A toy robot senses a waving hand with two infrared emitters and a receiver between them, and this part must keep the emitters' light from reaching the receiver inside the chest. Measured forward from the face of their circuit board, the three 3 mm lenses stand in a row at 8.5 mm pitch; the emitters' tips are at 8.7 mm and the receiver's at 10.7 mm, and their 3.8 mm collars end at 4.5 and 6.5 mm. The chest shell has three 6 mm holes on the same centres, joined by a 1.3 mm slot, with its outer face at about 11 mm, and two small lands at 6.85 mm that stand between the holes, 2.6 mm above the row. Indoor use, no load beyond a poking finger, 100,000 a year.

Light must not pass from one lens to the next, so each lens gets its own tube, from the board right out to the chest's face. ABS coloured with carbon black blocks the infrared, which some black dyes let through, and injection moulding makes all three tubes in one shot. Their bores are 4.2 mm at the board and taper slightly, which still clears the 3.8 mm collars. Behind the shell the tubes are 6.3 mm across, with walls of about 1 mm.

A flange 23.4 x 6.6 x 1.2 mm joins them. Its front face lies 6.8 mm from the board, just behind the shell's two lands, while the tubes' rear ends reach the board. The piece is therefore trapped and needs no screw or glue. In front of the flange the tubes are 5.85 mm across, to enter the 6 mm holes, and a 1.1 mm web between them fills the slot. The mould parts at the flange, and the tubes' outsides taper away from it.

The part in FreeCAD (millimetres):

```python
"""Sensor bezel. Three black tubes, which keep the emitters' light from the receiver.

Z runs forward, with the circuit board's face at Z = 23.2 and its back at Z = 22. The row of lenses lies at Y = 198, with the receiver at X = 0.
"""

import math
import FreeCAD as App
import Part
from FreeCAD import Vector

DRAFT = 1.0
SLIGHT = 0.7
SENSOR_Z, SENSOR_PITCH, SENSOR_D = 198, 8.5, 6
BOARD_T = 1.2
SENSOR_BOARD_H = 22
BEZEL_H = 28.8


def tan(degrees):
    return math.tan(math.radians(degrees))


def outline(x0, x1, y0, y1, z, r=0.0, inset=0.0):
    """A closed rectangular wire at height z, with corners of radius r, drawn in by inset."""
    x0, x1, y0, y1 = x0 + inset, x1 - inset, y0 + inset, y1 - inset
    if not r:
        corners = [Vector(x0, y0, z), Vector(x1, y0, z), Vector(x1, y1, z), Vector(x0, y1, z)]
        return Part.makePolygon(corners + corners[:1])
    r -= inset
    turns = []
    for x, y, start in ((x1 - r, y0 + r, -90), (x1 - r, y1 - r, 0), (x0 + r, y1 - r, 90), (x0 + r, y0 + r, 180)):
        angles = [math.radians(start + a) for a in (0, 45, 90)]
        turns.append([Vector(x + r * math.cos(a), y + r * math.sin(a), z) for a in angles])
    edges = []
    for turn, after in zip(turns, turns[1:] + turns[:1]):
        edges.append(Part.Arc(*turn).toShape())
        edges.append(Part.LineSegment(turn[-1], after[0]).toShape())
    return Part.Wire(edges)


def prism(x0, x1, y0, y1, z0, z1, r=0.0, draft=DRAFT):
    """An outline drawn from z0 to z1, narrowing by the draft. It has its true size at z0."""
    inset = abs(z1 - z0) * tan(draft)
    return Part.makeLoft([outline(x0, x1, y0, y1, z0, r), outline(x0, x1, y0, y1, z1, r, inset)], True, True)


def post(centre, d, z0, z1, draft=SLIGHT):
    """A round post of diameter d at z0, narrowing toward z1."""
    h = abs(z1 - z0)
    return Part.makeCone(d / 2, d / 2 - h * tan(draft), h, Vector(*centre, z0), Vector(0, 0, math.copysign(1, z1 - z0)))


SENSORS = [(k * SENSOR_PITCH, SENSOR_Z) for k in (-1, 0, 1)]


def sensor_holes(d, web, z0, z1, draft):
    bar = prism(-SENSOR_PITCH, SENSOR_PITCH, SENSOR_Z - web / 2, SENSOR_Z + web / 2, z0, z1, draft=draft)
    return bar.fuse([post(at, d, z0, z1, draft) for at in SENSORS]).removeSplitter()


bezel = prism(-11.7, 11.7, SENSOR_Z - 3.3, SENSOR_Z + 3.3, BEZEL_H, BEZEL_H + 1.2, 3)
bezel = bezel.fuse(sensor_holes(SENSOR_D - 0.15, 1.1, BEZEL_H + 1, 34.1, SLIGHT)).removeSplitter()
bezel = bezel.fuse([post(at, SENSOR_D + 0.3, BEZEL_H + 0.2, SENSOR_BOARD_H + BOARD_T) for at in SENSORS]).removeSplitter()
bezel = bezel.cut([post(at, 4.2, SENSOR_BOARD_H, 35, SLIGHT) for at in SENSORS]).removeSplitter()

result = max(bezel.Solids, key=lambda s: s.Volume)
Part.show(result)
```
